- Job: the floor of a robot's neck box. It joins the turning spindle to the servo bracket that leans the head, and holds the box's covers.
- Datum: turn axis, underside of the floor; x sideways, y to the rear, z up.
- Spindle below: table 42 mm across, pilot 18 mm across and 1.5 high, four M3 threads on a 31 mm circle, on the x and y axes. Cables come up through the pilot.
- Servo bracket on top: M3 screws at x = -15 and -0.5, y = 24 and 37. The servo stalls at 3.2 N m about x.
- Side covers: inner faces at x = ±32, M3 screws at z = 6.3, y = -32.5 to 31.5 in steps of 16.
- Front cover: inner face at y = -43, M3 screws at z = 6.3, x = ±8.4 and ±25.2.
- The rear cover's foot is at y = 45; it is held by the side covers.
- A fixed plate lies 2 mm below.
- Indoors; 10 a year.

The bracket's screws sit outside the 21 mm radius of the spindle's table, so the floor bends there. Their rows are 13 mm apart: 3.2 N m makes 246 N, or 123 N a screw. If only a 20 mm strip of 2 mm sheet carries the moment, it sees 6 × 3200 / (20 × 4) = 240 MPa. That is too much for common aluminium sheet, so I take S355 in its cold-forming grade, zinc plated.

The blank is laser cut, and three flanges are bent up to 10 mm height, with their outer faces on the cover planes. The rear needs none. The side bends start 2 mm behind the front bend, so the corners stay free.

All cover and bracket screws are tapped straight into the steel, which leaves no nuts underneath, where there is only 2 mm. The 14 holes in the flanges begin only about 1 mm above the bends, which would pull them out of round, so they are left out of the blank, and drilled 2.5 mm and tapped after bending. The centre hole is 18.4 mm, 0.2 mm clear of the pilot all round. The spindle's screws pass through 3.4 mm holes.

The part in FreeCAD (millimetres):

```python
"""Neck floor."""

import math
import FreeCAD as App
import Part
from FreeCAD import Vector

THICK = 2
MEDIUM = 1.5
M2, M25, M3, M4 = 2, 2.5, 3, 4  # tapped holes
CLEAR = {M2: 2.4, M25: 2.9, M3: 3.4, M4: 4.5}
RIGHT, LEFT = 1, -1  # as the viewer sees them
PLATE_PLAY = 0.2
TABLE_PCD = 31
TABLE_PILOT = 18
NECK_HALF = 32
NECK_FRONT = -44.5
NECK_BACK = 45
NECK_ROW = 6.3
NECK_LIP = 10
SKIRT_SCREWS, FLOOR_SCREWS = (-25.2, -8.4, 8.4, 25.2), (-32.5, -16.5, -0.5, 15.5, 31.5)
LEAN_HOLDER_SCREWS = [(x, y) for x in (-15, -0.5) for y in (24, 37)]
X, Y, Z = Vector(1, 0, 0), Vector(0, 1, 0), Vector(0, 0, 1)


def polar(r, angle, centre=(0, 0)):
    return centre[0] + r * math.cos(math.radians(angle)), centre[1] + r * math.sin(math.radians(angle))


def pierce(points, d):
    """Cutters for round holes through the floor plate."""
    return [Part.makeCylinder(d / 2, 3 * THICK, Vector(x, y, -THICK), Z) for x, y in points]


def drill(places, d, way):
    """Cutters for round holes through a wall, each from a place on its outer face inwards along way."""
    return [Part.makeCylinder(d / 2, 3 * THICK, place - way * THICK, way) for place in places]


def flange(a, b, t, length, corner=2):
    """A fold with a plain flange of that flat length, up from the edge a to b; the metal runs on to the left of a to b."""
    width, radius = math.dist(a, b), t
    half, outer = width / 2, t + radius
    section = Part.Face(Part.makePolygon([
        Vector(-half, 0, 0), Vector(half, 0, 0), Vector(half, 0, t), Vector(-half, 0, t), Vector(-half, 0, 0)]))
    bend = section.revolve(Vector(0, 0, outer), X, 90)
    leaf = Part.makeBox(width, t, length, Vector(-half, radius, outer))
    corners = [e for e in leaf.Edges
               if abs(e.CenterOfMass.z - outer - length) < 1e-6 and abs(abs(e.CenterOfMass.x) - half) < 1e-6]
    leaf = leaf.makeFillet(corner, corners)
    turn = math.degrees(math.atan2(b[1] - a[1], b[0] - a[0]))
    place = App.Placement(Vector((a[0] + b[0]) / 2, (a[1] + b[1]) / 2, 0), App.Rotation(Z, turn))
    return bend.fuse(leaf).transformed(place.toMatrix())


TABLE_SCREWS = [polar(TABLE_PCD / 2, 90 * k) for k in range(4)]
FLOOR_ROW = [(y, NECK_ROW) for y in FLOOR_SCREWS]

edge, front, back = NECK_HALF - 2 * THICK, NECK_FRONT + MEDIUM + 2 * THICK, NECK_BACK - 3
first, last = FLOOR_SCREWS[0] - 4.5, FLOOR_SCREWS[-1] + 4.5

half = [(edge + 1.5, front), (edge + 1.5, first - 1.5), (edge - 1.5, first - 1.5), (edge - 1.5, first), (edge, first), (edge, back)]
points = [Vector(x, y, 0) for x, y in half + [(-x, y) for x, y in reversed(half)]]
plate = Part.Face(Part.makePolygon(points + points[:1])).extrude(Z * THICK)
back_corners = [e for e in plate.Edges
                if abs(e.CenterOfMass.y - back) < 1e-6 and abs(abs(e.CenterOfMass.x) - edge) < 1e-6]
plate = plate.makeFillet(2, back_corners)

floor = plate.multiFuse([
    flange((edge, last), (edge, first), THICK, NECK_LIP - 2 * THICK),
    flange((-edge, first), (-edge, last), THICK, NECK_LIP - 2 * THICK),
    flange((edge + 1.5, front), (-edge - 1.5, front), THICK, NECK_LIP - 2 * THICK),
]).removeSplitter()

holes = pierce([(0, 0)], TABLE_PILOT + 2 * PLATE_PLAY)
holes += pierce(TABLE_SCREWS, CLEAR[M3])
holes += pierce(LEAN_HOLDER_SCREWS, M3)
for side in (RIGHT, LEFT):
    holes += drill([Vector(side * NECK_HALF, y, z) for y, z in FLOOR_ROW], M3, X * -side)
holes += drill([Vector(x, NECK_FRONT + MEDIUM, NECK_ROW) for x in SKIRT_SCREWS], M3, Y)

result = floor.cut(holes)
Part.show(result)
```
